- Closes the underside of a drone's port outer wing. Datum: the wing's root, s outwards, y forward.
- Length 2320 mm. Chord inside the skin: y 175 to −452 at the root, 152 to −203 at the tip. Inside depth below the chord plane: 68 mm, falling to 23.
- The section is symmetric, so the starboard wing's upper skin has the same inner shape.
- Ribs at s 4, 300 and 600, then five between s 888 and the tip.
- An aileron, which needs an opening 1412 mm long, turns ±20° about a line from (890, −157) to (2307, −97). Its round nose has an inside radius of 41 mm inboard and 16 mm outboard.
- It meets the upper skin at the chord plane.
- The centre wing ends in an upright face at the root. From there this wing droops by 1°.
- Air load: 930 Pa at 3 g, which puts this skin in tension. Rain.
- 24 a year.

Tension can't buckle a skin, so ABS with a 1.1 mm wall on the ribs is enough here, without stringers. It is vacuum-formed. Ending at the chord plane, it is an open shallow shell, and the symmetric section means that one tool also forms the starboard upper skin. That halves the tools for these long pieces.

The aileron's cut-out decides the rear edge. The skin ends 0.42 of the nose radius plus 2 mm ahead of the hinge: about 19 mm inboard and 9 mm outboard. At 20° the end of the round nose moves forward by only sin 20° = 0.34 of its radius. The nose therefore still lies under the lip, and the gap does not open.

The cut-out's inner corners are rounded to 6 mm, which a router can follow and which starts no crack. At the root the skin stops 1.4 mm short, so that it never presses on the centre wing. The droop takes up most of this: sin 1° of the 69 mm from the chord plane to the skin's outside is 1.2 mm, which leaves 0.2 mm at the deepest point. The root edge must therefore not be trimmed any longer.

Rain that gets in at the root or by the servo's hatch would stay between the plywood ribs: water 5 mm deep in the first bay alone weighs 0.17 kg. Each of the seven bays between the ribs therefore has a 5 mm drain, on the line where the skin is deepest: y −75 at the root, 10 at the tip. Along this line the taper lifts the skin outwards by 1.1° and the droop lowers it by 1°. A bay thus lies almost level, and its drain sits in the middle. The drains are drilled after forming, so the tool still serves both skins.

The model, in build123d:

```python
"""Port lower wing skin."""

import math
from bisect import bisect
from functools import cache
from build123d import *

UNDERSIDE = 1.1
SEAM = 0.08
LAND = 0.3  # half the inside depth of a trailing edge
WING_LENGTH = 2320
WING = [(0, 175, -452, -75, 68), (WING_LENGTH, 152, -203, 10, 23)]
FULLNESS = 1.7


def curve(rows, at):
    """The row at that station, on smooth curves through the given rows that never overshoot them."""
    k = min(max(bisect([r[0] for r in rows], at) - 1, 0), len(rows) - 2)
    rate = lambda j, i: (rows[j + 1][i] - rows[j][i]) / (rows[j + 1][0] - rows[j][0])

    def slope(j, i):
        p, q = rate(max(j - 1, 0), i), rate(min(j, len(rows) - 2), i)
        return 2 * p * q / (p + q) if p * q > 0 else 0

    h = rows[k + 1][0] - rows[k][0]
    t = (at - rows[k][0]) / h
    return [(1 + 2 * t) * (1 - t) ** 2 * rows[k][i] + t * (1 - t) ** 2 * h * slope(k, i) + t * t * (3 - 2 * t) * rows[k + 1][i] + t * t * (t - 1) * h * slope(k + 1, i) for i in range(1, len(rows[0]))]


def steps(first, last, count):
    return [first + (last - first) * k / count for k in range(count + 1)]


def foil_height(y, front, back, crest, high, full=FULLNESS):
    """Height of an aerofoil over its chord: an elliptic nose, then a convex run to the trailing edge."""
    if y >= crest:
        return high * math.sqrt(max(1 - ((y - crest) / (front - crest)) ** 2, 0))
    return LAND + (high - LAND) * (1 - ((crest - y) / (crest - back)) ** full)


def foil(front, back, crest, above, below, full=FULLNESS, count=10):
    """An aerofoil as one run of points, from the trailing edge under the chord, round the nose and back."""
    ys = [front - (front - back) * (1 - math.cos(0.6 * math.pi * t)) / (1 - math.cos(0.6 * math.pi)) for t in steps(0, 1, count)]
    return [[(y, -foil_height(y, front, back, crest, below, full)) for y in ys[:0:-1]] + [(y, foil_height(y, front, back, crest, above, full)) for y in ys]]


def is_closed(run):
    return math.dist(run[0], run[-1]) < 1e-6


def grown(outline, at, grow):
    """The outline at a station, moved out by a wall measured square to the surface."""
    runs = []
    for run, before, after in zip(outline(at), outline(at - 0.5), outline(at + 0.5)):
        ring = [run[-2], *run, run[1]] if is_closed(run) else [run[0], *run, run[-1]]
        points = []
        for k, (u, v) in enumerate(run):
            du, dv = ring[k + 2][0] - ring[k][0], ring[k + 2][1] - ring[k][1]
            nu, nv = dv / math.hypot(du, dv), -du / math.hypot(du, dv)
            su, sv = after[k][0] - before[k][0], after[k][1] - before[k][1]
            out = grow * math.hypot(1, su * nu + sv * nv)
            if k in (0, len(run) - 1) and not is_closed(run):  # mitred with the blunt edge
                aside = 0.7 * grow * math.copysign(math.hypot(1, su), nu)
                points.append((u + aside, v + (out - aside * nu) / nv))
            else:
                points.append((u + out * nu, v + out * nv))
        runs.append(points)
    return runs


def wire(runs, plane=Plane.XY):
    """Splines through the runs, joined by straight edges."""
    runs = [[plane.from_local_coords(p) for p in run] for run in runs]
    if (runs[0][0] - runs[0][-1]).length < 1e-6:
        return Wire([Edge.make_spline(runs[0][:-1], periodic=True, parameters=list(range(len(runs[0]))))])
    return Wire([edge for run, following in zip(runs, runs[1:] + runs[:1]) for edge in (Edge.make_spline(run, parameters=list(range(len(run)))), Edge.make_line(run[-1], following[0]))])


def body(outline, stations, plane, grow, caps=(0, 0)):
    """A loft of the outline along the plane's normal. It is the forming tool's surface at grow 0; a capped end moves out with the wall."""
    shifts = [-grow * caps[0], *[0] * (len(stations) - 2), grow * caps[1]]
    return Solid.make_loft([wire(grown(outline, at + shift, grow), plane.offset(at + shift)) for at, shift in zip(stations, shifts)])


def block(x0, x1, y0, y1, z0, z1):
    return Solid.make_box(x1 - x0, y1 - y0, z1 - z0, Plane((x0, y0, z0)))


FAR = 3000


def wing_outline(s):
    front, back, crest, half = curve(WING, s)
    return foil(front, back, crest, half, half)


@cache
def wing_body(grow):
    return body(wing_outline, [-10, WING_LENGTH + 10], Plane.YZ, grow)


AILERON_FROM, AILERON_TO, AILERON_HINGE = 890, 2307, (-157, -97)  # along the wing; y of the hinge at each end
LIP_SHARE = 0.42  # the fixed skin ends this share of the nose radius ahead of the hinge
ROUTER_R = 5
WING_DRAIN_D, WING_DRAINS_S = 5, (152, 450, 742, 1061, 1414, 1767, 2121)  # one in the middle of each bay between the ribs


def rounded(face, corners=None):
    """The outline with the round corners that the router leaves."""
    return face.fillet_2d(ROUTER_R + 1, corners or face.vertices())


def prism(outline, plane, length=FAR):
    return Solid.extrude(plane * outline, plane.z_dir * length)


def notch(x0, x1, y0, y1):
    """The cut-out for a control surface, open to the rear."""
    face = Face(Wire.make_polygon([(x0, y0 - 300), (x1, y0 - 300), (x1, y1), (x0, y0)]))
    return rounded(face, face.vertices().sort_by(Axis.Y)[2:])


SWEEP = math.degrees(math.atan((AILERON_HINGE[1] - AILERON_HINGE[0]) / (AILERON_TO - AILERON_FROM)))
HINGE = Pos(AILERON_FROM, AILERON_HINGE[0], 0) * Rot(0, 0, SWEEP)  # x along the aileron's hinge, from its inner end
AILERON_LENGTH = 1412


def aileron_row(along):
    """Nose radius and chord behind the hinge, straight from end to end."""
    ends = []
    for s, y in zip((AILERON_FROM, AILERON_TO), AILERON_HINGE):
        front, back, crest, half = curve(WING, s)
        ends.append((foil_height(y, front, back, crest, half) - 0.5, y - back))
    return curve([(0, *ends[0]), (AILERON_LENGTH, *ends[1])], along)


def aileron_notch():
    return notch(0, AILERON_LENGTH, *(LIP_SHARE * aileron_row(along)[0] + 2 for along in (0, AILERON_LENGTH))).moved(HINGE)


def wing_skin(wall):
    with BuildPart() as skin:
        add(wing_body(wall) & block(1.4, WING_LENGTH - SEAM, -FAR, FAR, SEAM, 100))
        add(wing_body(0), mode=Mode.SUBTRACT)
        add(prism(aileron_notch(), Plane.XY.offset(-1)), mode=Mode.SUBTRACT)
    return skin.part


@cache
def make_port_lower_wing_skin():
    """Drawn upside down: the starboard upper skin comes off the same tool."""
    with BuildPart() as skin:
        add(wing_skin(UNDERSIDE))
        with Locations(*((s, curve(WING, s)[2]) for s in WING_DRAINS_S)):  # where the skin is deepest
            Cylinder(WING_DRAIN_D / 2, 100, align=(Align.CENTER, Align.CENTER, Align.MIN), mode=Mode.SUBTRACT)
    return skin.part


result = make_port_lower_wing_skin()
```
